Design the short post that joins a robot bird's waist to one of its uprights. Measure from the middle of the post's foot.

It stands on a 1.5 mm sheet. Two M4 × 10 screws come up through the sheet at x = ±8, so 8.5 mm of each enters the post. The upright is a flat strip against the front face, held by M4 through-bolts at x = 8, 12 and 28 mm up, with nuts behind. The bolts are 16 mm long and the strip is 4 mm thick, so nut and post together may take up to 12 mm. On the other side of the bird the strip sits at x = −8, and the same post must serve.

A screw head 7 mm across flats sits directly behind the strip at x = 8, 44 mm up. Lifting the bird by its top loads each foot screw with about 15 N. We need 20,000 a year.

The section is constant and the screws run along it, so I extrude 6063-T6 and saw it to length. The profile is 24 × 8 mm. An 8 mm depth plus a 3.2 mm nut fits inside the 12 mm the bolts allow.

Two 3.3 mm ports at x = ±8 come with the extrusion at M4 core size and only need tapping, 10 mm deep from the foot. A ridged slot down the front face also takes an M4 thread, for other builds.

Cross holes of 4.2 mm sit at x = ±8 from 4 mm up, every 8 mm. This makes the post symmetrical, so one part serves both sides. The lowest hole interrupts the port and leaves each foot screw about 4.3 mm of thread, ample for 15 N. The screw's tip at 8.5 mm stops short of the next hole's edge at 9.9 mm.

Five pitches give a length of 40 mm. One more would run into the screw head at 44 mm.

CAD program (build123d, mm):

```python
"""Post."""

from build123d import *

GRID = 8
HOLE = 4.2  # passes M4
M4 = 4
M4_CORE = 3.3
POST_W, POST_T = 24, 8
POST_L = 40
POST_SLOT_DEPTH = 6
POST_MOUTH = 4.8
POST_RIDGES, POST_RIDGE_PITCH = 7, 0.7  # the slot's walls take an M4 thread
POST_GROOVE_W, POST_GROOVE_DEPTH = 3, 0.6
POST_TAP = 10
ON_BASE = (Align.CENTER, Align.CENTER, Align.MIN)
SIDES = (-1, 1)


def post_section():
    """The extrusion, with its slot toward -y and two screw ports at the M4 core size."""
    with BuildSketch() as section:
        RectangleRounded(POST_W, POST_T, 0.5)
        lead = (POST_MOUTH - M4_CORE) / 2
        ridges = [((M4 if k % 2 else M4_CORE) / 2, lead - POST_T / 2 + k * POST_RIDGE_PITCH / 2) for k in range(2 * POST_RIDGES + 1)]
        half = [(POST_MOUTH / 2, -POST_T / 2), *ridges, (M4_CORE / 2, POST_SLOT_DEPTH - POST_T / 2)]
        Polygon(*half, *[(-x, y) for x, y in half[::-1]], align=None, mode=Mode.SUBTRACT)
        with GridLocations(POST_W, 1, 2, 1):
            RectangleRounded(2 * POST_GROOVE_DEPTH, POST_GROOVE_W, 0.4, mode=Mode.SUBTRACT)
        with GridLocations(2 * GRID, 1, 2, 1):
            Circle(M4_CORE / 2, mode=Mode.SUBTRACT)
    return section.sketch


POST_HOLES = [(s * GRID, GRID / 2 + k * GRID) for s in SIDES for k in range(POST_L // GRID)]

with BuildPart() as part:
    extrude(post_section(), amount=POST_L)
    with BuildSketch(Plane.XZ):
        with Locations(*POST_HOLES):
            Circle(HOLE / 2)
    extrude(amount=POST_T, both=True, mode=Mode.SUBTRACT)
    with GridLocations(2 * GRID, 1, 2, 1):
        Cylinder(M4 / 2, POST_TAP, align=ON_BASE, mode=Mode.SUBTRACT)

result = part.part
```
